A servo motor turns a robot's turret through a gear pair, and the small gear is needed. Measure everything from the motor's flange face, along the shaft.

- Shaft: 35 mm, from a shoulder at 5 mm to its end at 79 mm, with a 10 mm key that needs 3.3 mm of depth in the hub, and an M12 thread in the end. An end washer 46 mm across holds the gear on.
- Mating wheel: module 3, 90 teeth, 20°, hardened, its face from 76 to 106 mm, its axis 174 mm away. Its teeth are cut 0.06 mm thin, and the pair should have 0.12 mm of backlash.
- The motor is fitted with the gear already on it, through a 100 mm opening.
- 3,000 rpm, 80 N m at the peak, reversing all day in grease.
- 300 a year.

A centre distance of 174 mm with 90 teeth of module 3 leaves 26 teeth, 84 mm over the tips, which passes the 100 mm opening. The teeth are 32 mm wide, 1 mm more than the wheel at each end, so small errors along the shaft don't narrow the contact.

The pitch line runs at 12 m/s and reverses constantly, so I take 16MnCr5, case hardened. The peak tooth force is 80 / 0.039 = 2,050 N. The blank is turned from bar, broached for the key and hobbed, and after hardening the bore is ground, then the flanks from it.

The wheel lies almost wholly beyond the shaft's end, so the toothed part overhangs. A 56 mm hub reaches back to the shaft's shoulder. From the front a 48 mm recess, 27 mm deep, takes the washer and lets a key reach the screw. It leaves 11 mm of steel under the tooth roots.

The model, in FreeCAD:

```python
"""Pinion 1. z = 0 is the motor's flange face and the shaft points to -z, so distances along the shaft are negative here."""

import math
import FreeCAD as App
import Part
from FreeCAD import Vector

LEAD = 0.8  # lead-in chamfer of seats and spigots
UP = Vector(0, 0, 1)
MOTOR_RISE = 3
MOTOR_SHAFT, MOTOR_OUT = 35, 79
MOTOR_KEY, MOTOR_KEY_DEEP = 10, 3.3
MODULE_1 = 3
PINION_1_TEETH = 26
WHEEL_1_Z = 290
WHEEL_1_WIDE = 30
SHELF_TOP = 396
BACKLASH = 0.06  # off each gear's teeth


def pinion(module, teeth, start, wide, hub, washer):
    """z = 0 is the motor's flange face; the hub stops on the shaft's shoulder and the end washer lies in a recess."""
    tip, r, seat, shoulder = module * (teeth + 2) / 2, MOTOR_SHAFT / 2, -MOTOR_OUT - 1, -MOTOR_RISE - 2
    recess, end = washer / 2 + 1, start + wide
    section = [
        (recess, start + 0.5), (recess + 0.5, start),
        (tip, start), (tip, end),
        (hub / 2, end), (hub / 2, shoulder - 1), (hub / 2 - 1, shoulder),
        (r + LEAD, shoulder), (r, shoulder - LEAD),
        (r, seat), (recess, seat),
    ]
    points = [Vector(x, 0, z) for x, z in section]
    profile = Part.Face(Part.makePolygon(points + points[:1]))
    # start the turn in the middle of a tooth gap, so that no tooth tip is split
    profile.rotate(Vector(0, 0, 0), UP, 180 / teeth)
    return profile.revolve(Vector(0, 0, 0), UP, 360)


WASHER_1 = (46, 5)
START = WHEEL_1_Z - 1 - SHELF_TOP
WIDE = WHEEL_1_WIDE + 2


def tooth_gap(module, teeth, z):
    """The gap between two involute teeth of 20 degrees, about the u axis."""
    pitch, angle = module * teeth / 2, math.radians(20)
    base, root, tip = pitch * math.cos(angle), pitch - 1.25 * module, pitch + 1.1 * module

    def flank(r, way):
        press = math.acos(min(base / r, 1))
        half = (math.pi / 2 + BACKLASH / module) / teeth + (math.tan(press) - press) - (math.tan(angle) - angle)
        return Vector(r * math.cos(half), way * r * math.sin(half), z)

    def spline(points):
        curve = Part.BSplineCurve()
        curve.interpolate(points)
        return curve.toShape()

    upper, lower = [[flank(root + (tip - root) * k / 6, way) for k in range(7)] for way in (1, -1)]
    return Part.Face(Part.Wire([
        spline(upper),
        Part.LineSegment(upper[-1], lower[-1]).toShape(),
        spline(lower),
        Part.LineSegment(lower[0], upper[0]).toShape(),
    ]))


def keyway():
    wide, high = MOTOR_SHAFT / 2 + MOTOR_KEY_DEEP, MOTOR_OUT + 2
    return Part.makeBox(wide, MOTOR_KEY, high, Vector(0, -MOTOR_KEY / 2, -high))


gear = pinion(MODULE_1, PINION_1_TEETH, START, WIDE, 56, WASHER_1[0])

gap = tooth_gap(MODULE_1, PINION_1_TEETH, START - 1).extrude(UP * (WIDE + 2))
gaps = [gap.rotated(Vector(0, 0, 0), UP, (k + 0.5) * 360 / PINION_1_TEETH) for k in range(PINION_1_TEETH)]
gear = gear.cut(gaps)

# keyway to DIN 6885
gear = gear.cut(keyway())

result = gear
Part.show(result)
```
